Keep pupils' fingers out of a belt drive on top of a milling head. The origin is the spindle's axis at the head's top face; y points back to the slide, z up.

Under the cover run a wheel 41 mm across on the spindle, topped by a retaining ring that ends at z = 14, and a pinion at y = -50.2 whose shaft ends at 13. The motor's lid reaches to y = -71.4 and to x = ±21.4. The spindle's tail, 10 mm across, goes on up to z = 29 and has a cross hole at z = 23. Users put a rod through it when they change cutters, with the cover on.

The head is 50 mm wide. Its left side, x = -25, has an upright slot for M4 hardware at y = 0, open at the top. The motor's housing, in front of the head, is as wide and as high; it ends at y = -75 and has an 18 mm round on its front left corner. The slide's face is at y = 25. The slide's motor plate juts out over the head as far as y = 13.5, with its underside at z = 51. A 3 mm motor lead must get out at the front.

No working load, only knocks from hands. It comes off for belt changes. 500 a year.

A thin box that takes knocks and must look tidy is a job for moulded ABS, with 2 mm walls and 1.2 degrees of draft.

The box is 50 mm wide, like the head, and runs from y = -75 to 24, which leaves 1 mm to the slide. It is 20 mm high, so the inside clears the retaining ring by 4 mm. The height also has an upper limit: the spindle's cross hole at 23 must stay above the roof. The tail passes through a 14 mm opening, which leaves 2 mm round it, too little for a fingertip. A 20 mm opening would leave 5 mm, and the retaining ring turns 6 mm below the roof's top, where a pupil's fingertip could then touch it. ISO 13857 asks for at least 10 mm behind a slot of that width, but only 2 mm behind one of up to 4 mm.

One tab does the fastening. It reaches 36 mm down the left side of the head, with an M4 hole 29 mm below the rim, over the slot. The screw only needs easing, and the cover slides up with its screw and nut still on it, so nothing gets lost. It rises 30 mm to pass the tail before it comes off sideways, which brings its roof to z = 50, 1 mm below the slide's motor plate.

A flat tab would drag in the mould, so the part lies tilted there. A notch in the front rim, 22 mm wide and 4.5 mm high, lets the motor lead out.

The model, in build123d:

```python
"""Belt cover. About the spindle, its rim on z = 0; the tab lies on the headstock's left side."""

import math
from build123d import *

MODULE = 50
HALF = MODULE / 2
M4_CLEAR = 4.5
MOULD_R = 0.5
SHELL = 2
ROUND_R = 18
COVER_H, COVER_BACK, COVER_DRAFT, COVER_EYE = 20, 24, 1.2, 14  # the eye leaves 2 round the spindle's tail, which keeps fingertips out
TAB_FRONT, TAB_L, TAB_R, TAB_SCREW = -26, 36, 12, 29
CABLE_NOTCH_W, CABLE_NOTCH_H = 22, 4.5
DOWN = (Align.CENTER, Align.CENTER, Align.MAX)
CUT = Mode.SUBTRACT


def across(x, y, z, way):
    """A place whose z points along the given way."""
    return Location(Plane((x, y, z), z_dir=way))


def rounded_corner_outline(left, right, front, back, big, small):
    """A rectangle whose front left corner is the large round."""
    with BuildSketch() as outline:
        with Locations((left, front)):
            Rectangle(right - left, back - front, align=Align.MIN)
        corners = outline.vertices().sort_by_distance((left, front, 0))
        fillet(corners[1:], small)
        fillet(outline.vertices().sort_by_distance((left, front, 0))[0], big)
    return outline.sketch


def cover_body(inset, height):
    with BuildPart() as solid:
        extrude(rounded_corner_outline(inset - HALF, HALF - inset, inset - HALF - MODULE, COVER_BACK - inset, ROUND_R - inset, 3 - inset), amount=height, taper=COVER_DRAFT)
        fillet(solid.edges().group_by(Axis.Z)[-1], MOULD_R)
    return solid.part


def cable_notch():
    with BuildPart() as notch:
        with BuildSketch(Plane.XZ.offset(HALF + MODULE)):
            Trapezoid(CABLE_NOTCH_W, CABLE_NOTCH_H, 85, align=(Align.CENTER, Align.MIN))
        extrude(amount=2 * SHELL, both=True)
    return notch.part


as_moulded = False

lean = math.tan(math.radians(COVER_DRAFT))
back = COVER_BACK - 3
with BuildPart() as cover:
    add(cover_body(0, COVER_H))
    with BuildSketch(Plane.YZ.offset(-HALF - SHELL)) as tab:
        Polygon((TAB_FRONT + TAB_L * lean, -TAB_L), (back - TAB_L * lean, -TAB_L), (back, 0), (back - COVER_H * lean, COVER_H), (TAB_FRONT + COVER_H * lean, COVER_H), (TAB_FRONT, 0), align=None)
        fillet(tab.vertices().group_by(Axis.Y)[0], TAB_R)
    extrude(amount=SHELL)
    with BuildSketch(Plane.YZ.offset(-HALF)):
        Polygon((TAB_FRONT, 0), (back, 0), (back - COVER_H * lean, COVER_H), (TAB_FRONT + COVER_H * lean, COVER_H), align=None)
    extrude(amount=1)
    add(cover_body(SHELL, COVER_H - SHELL), mode=CUT)
    with Locations((0, 0, COVER_H)):
        Cone(COVER_EYE / 2, COVER_EYE / 2 + 0.1, SHELL, align=DOWN, mode=CUT)
    add(cable_notch(), mode=CUT)
    with BuildSketch(Plane.YZ.offset(-HALF)):  # cores out the wall behind the tab
        with Locations(((TAB_FRONT + back) / 2, 0)):
            Trapezoid(back - TAB_FRONT - 2 * SHELL, COVER_H - SHELL, 90 - COVER_DRAFT, align=(Align.CENTER, Align.MIN))
    extrude(amount=2 * SHELL, mode=CUT)
    if not as_moulded:
        with Locations(across(-HALF, 0, -TAB_SCREW, (1, 0, 0))):
            Cylinder(M4_CLEAR / 2, SHELL, align=DOWN, mode=CUT)

result = cover.part
```
